- A clear cover for the navigation lamp at the end of a drone's arm. The light must spread to the sides and ahead.
- Datum: the face of the motor's clamp, square to the arm. The cap meets this face, which is at least 50 mm across.
- The arm's tube, 41.28 mm in diameter, stands 12 mm out of that face. The cap fits over it.
- The lamp sits on the tube's end. It is at most 40.3 mm across and reaches 30 mm from the face.
- No load but knocks when the aircraft is carried or parked.
- Sun, light rain, up to 35 °C.
- Quantity: 900 a year.

The cap has to be clear and take knocks, so it is polycarbonate. The sun yellows the plain grade and makes it brittle, so it must be a clear UV-stabilised one. At 900 a year an injection mould is worthwhile, and a plain cup needs no slides.

The bore is 41.98 mm at the mouth, which leaves 0.35 mm around the tube for glue there, and about 0.2 mm at the tube's end. The cup is 38 mm long with an end 2.7 mm thick, so the lamp has 5.3 mm of air in front of it.

Side and end walls are both near 2.5 mm, so they cool evenly. Inside and outside have at least 0.7 degrees of draft along the pull. The end's edge has a 12 mm radius outside and 9.3 mm inside, which keeps the wall even round the corner that gets knocked.

Twelve low ribs run along the wall, and a raised grid crosses the end. They break up the lamp's beam and spread it. With the ribs the cap is under 49 mm across, within the clamp's face.

The part in build123d (millimetres):

```python
"""Lamp cap. A clear cup, ribbed along its wall and across its end, bonded over the end of the arm."""

import math
from build123d import *

INCH = 25.4
ARM_D = 1.625 * INCH
LAMP_D, LAMP_L, LAMP_END_R, LAMP_WALL, LAMP_DRAFT = 47, 38, 12, 2.7, 0.7
LAMP_RIBS, LAMP_RIB_D, LAMP_RIB_L, LAMP_RIB_BLEND = 12, 2.6, 24, 0.7
LAMP_GRID_PITCH, LAMP_GRID_L, LAMP_GRID_W, LAMP_GRID_H, LAMP_GRID_DRAFT = 8, 18, 1.5, 0.5, 30


def tan(angle):
    return math.tan(math.radians(angle))


def rounded_outline(points, plane=Plane.XY):
    """A polygon from (u, v) or (u, v, corner radius)."""
    area = sum(a[0] * b[1] - b[0] * a[1] for a, b in zip(points, [*points[1:], points[0]]))
    with BuildSketch(plane) as outline:
        Polygon(*[p[:2] for p in (points if area > 0 else points[::-1])], align=None)
        for u, v, radius in (p for p in points if len(p) > 2):
            fillet(outline.vertices().sort_by_distance((u, v, 0))[0], radius)
    return outline.sketch


def turned(profile):
    """A piece revolved about z from (radius, z) corners."""
    section = rounded_outline(profile, Plane.XZ)
    with BuildPart() as piece:
        revolve(section, Axis.Z)
    return piece.part


LAMP_BORE = ARM_D + 0.7
LAMP_OUTSIDE = [(LAMP_D / 2, 0), (LAMP_D / 2 - LAMP_L * tan(LAMP_DRAFT), LAMP_L, LAMP_END_R), (0, LAMP_L)]
LAMP_INSIDE = [(LAMP_BORE / 2, 0), (LAMP_BORE / 2 - LAMP_L * tan(LAMP_DRAFT), LAMP_L - LAMP_WALL, LAMP_END_R - LAMP_WALL), (0, LAMP_L - LAMP_WALL)]


def lamp_form():
    rib = turned([(0, 0), (LAMP_RIB_D / 2, 0), (LAMP_RIB_D / 2 - LAMP_RIB_L * tan(LAMP_DRAFT), LAMP_RIB_L, 0.9), (0, LAMP_RIB_L)])
    with BuildPart() as form:
        add(turned([(0, 0), *LAMP_OUTSIDE]))
        with PolarLocations(LAMP_D / 2 - 0.5, LAMP_RIBS, 180 / LAMP_RIBS):
            add(rib, rotation=(0, 0, 180))
        fillet([e for e in form.edges(Select.NEW) if e.center().Z > 1], LAMP_RIB_BLEND)
        for turn in (0, 90):
            with BuildSketch(Plane.XY.offset(LAMP_L).rotated((0, 0, turn))):
                with GridLocations(0, LAMP_GRID_PITCH, 1, 2):
                    SlotOverall(LAMP_GRID_L, LAMP_GRID_W)
            extrude(amount=LAMP_GRID_H, taper=LAMP_GRID_DRAFT)
        grid = [e for e in form.edges() if e.center().Z > LAMP_L - 1e-4]
        fillet([e for e in grid if e.is_interior and e.center().Z > LAMP_L + 0.1], LAMP_RIB_BLEND)
        fillet([e for e in form.edges() if abs(e.center().Z - LAMP_L) < 1e-4 and e.length < 2 * LAMP_GRID_L], LAMP_RIB_BLEND)
    return form.part


with BuildPart() as cap:
    add(lamp_form())
    add(turned([(0, 0), *LAMP_INSIDE]), mode=Mode.SUBTRACT)

result = cap.part
```
